- Job: both check valves of a small air pump, and the seal between its chamber plate and port cover. 100 cycles a second, up to 30 kPa.
- Datum: the middle of the joint between plate and cover; x and y lie in the joint.
- The plate has an oval recess for the sheet, 23.3 x 19.3 mm and 0.5 mm deep.
- In the recess's floor a groove 0.45 mm deep and 1.5 mm wide runs round near the edge, and another crosses between the ports, centred on x 0.4.
- Inlet at x -3.5, y 2: a 2.2 mm hole in the cover, with a 5.4 mm pocket in the plate. Outlet at x 3.5, y 2: the hole is in the plate, the pocket in the cover.
- Inlet and outlet must not leak into each other.
- 20,000 a year.

One sheet can do all three jobs, because both valves lie in the same joint. It is pressed in silicone, 0.5 mm thick, so it fills the recess flush.

Each flap is a 3.6 mm disc left standing in a 5.2 mm hole. It overlaps its 2.2 mm port by 0.7 mm all round and lifts into the pocket on the other side. A neck 1.6 mm wide is the hinge, and the rubber's own spring closes it. The two flaps are identical, since only the holes and pockets decide which way each one opens.

Sealing is the work of a bead 0.8 mm wide under the edge, with a bar across the middle that parts inlet from outlet. Sheet and bead are 1.2 mm high together in 0.95 mm of room, a squeeze of a fifth. The groove is wider than the bead, so the rubber has somewhere to go.

The part in OpenSCAD (millimetres):

```openscad
// Flap sheet. z = 0 is the floor of the plate's recess, 0.5 below the joint; the bead points down into the plate.

$fn = 96;

PORT_SIDE = 3.5;
RUBBER = [23, 19];
FLAP_Y = 2;
FLAP_R = 1.8;
FLAP_T = 0.5;
BEAD_H = 0.7;

module slot(length, width) {
    hull()
        for (side = [-1, 1])
            translate([side * (length - width) / 2, 0])
                circle(d = width);
}

// A ring along the rubber's edge; outer and inner are added to its length and width.
module oval_ring(outer, inner) {
    difference() {
        slot(RUBBER[0] + outer, RUBBER[1] + outer);
        slot(RUBBER[0] + inner, RUBBER[1] + inner);
    }
}

// Round the flap sheet, and across it between inlet and outlet.
module flap_bead() {
    linear_extrude(BEAD_H) {
        oval_ring(-0.4, -2);
        translate([0, 0.6 - RUBBER[1] / 2])
            square([0.8, RUBBER[1] - 1.2]);
    }
}

module sheet() {
    linear_extrude(FLAP_T) {
        difference() {
            slot(RUBBER[0], RUBBER[1]);
            for (x = [-PORT_SIDE, PORT_SIDE])
                translate([x, FLAP_Y])
                    circle(FLAP_R + 0.8);
        }
        for (x = [-PORT_SIDE, PORT_SIDE])
            translate([x, FLAP_Y]) {
                circle(FLAP_R);
                translate([0, -2])
                    square([1.6, 2], center = true);
            }
    }
    translate([0, 0, -BEAD_H])
        flap_bead();
}

sheet();
```
